A wafer load lock is evacuated through this port, which joins the flat underside of its chamber over a 38 mm bore in a floor 17 thick. At its lower end it takes the tool's pump line, which comes up from below with an ISO 2861 KF40 centring ring and clamp: 55 outside, a rim 3 thick with a 15° back, and a recess 41.2 across and 2.5 deep. It must hold 1e-6 mbar against one atmosphere outside, survive a 100 °C bake, stand repeated clamping of the line, and come off from below for cleaning; 12 are made a year.

The lower end follows the KF40 standard; the rest is a short neck and a foot. I turn it in one piece from 304L, so it has no weld to leak, and its sealing face stands repeated clamping better than aluminium would. The foot's holes are then drilled.

The bore is 38, like the chamber's, so nothing narrows the way to the pump. A neck 44 across leaves a wall of 3, where air causes only 0.101 x 22/3 = 0.7 MPa.

The foot is 82 across and 8 thick, with four M5 on a 68 circle. There the 8.5 heads stand 2.2 outside the KF rim, so a key reaches them straight from below. With 40 of height, 27.5 of neck stays free between foot and cone for the clamp.

A groove 2 deep in the foot squeezes a 2.62 cord by 24%. Its inner wall, 46 across, supports the O-ring, because the air pushes it inward.

The part in CadQuery (millimetres):

```python
"""Pump port, drawn upside down: the foot's face against the chamber is at z = 0, the KF40 end at z = 40."""

import math
import cadquery as cq

CLEAR = {2: 2.4, 3: 3.4, 4: 4.5, 5: 5.5, 6: 6.6, 8: 9}
GROOVE_W = 3.5
GROOVE_DEPTH = 2
# ISO 2861 KF40
flange, recess, neck, bore = 55, 41.2, 44, 38
height, foot, bolt_circle, seal = 40, 82, 68, 46
KF_RIM, KF_RECESS, KF_ANGLE = 3, 2.5, 15  # ISO 2861 rim, recess and cone
FOOT_T = 8

back = height - KF_RIM - (flange - neck) / 2 * math.tan(math.radians(KF_ANGLE))

port = (
    cq.Workplane("XZ")
    .polyline([
        (0, 0),
        (foot / 2, 0),
        (foot / 2, FOOT_T),
        (neck / 2, FOOT_T),
        (neck / 2, back),
        (flange / 2, height - KF_RIM),
        (flange / 2, height),
        (0, height),
    ])
    .close()
    .revolve(360, (0, 0), (0, 1))
    .copyWorkplane(cq.Workplane("XY", origin=(0, 0, height)))
    .cboreHole(bore, recess, KF_RECESS)
    .copyWorkplane(cq.Workplane("XY", origin=(0, 0, FOOT_T)))
    .polarArray(bolt_circle / 2, 45, 360, 4)
    .hole(CLEAR[5], FOOT_T)
)

groove = (
    cq.Workplane("XY")
    .circle(seal / 2 + GROOVE_W)
    .circle(seal / 2)
    .extrude(GROOVE_DEPTH)
)

result = port.cut(groove)
```
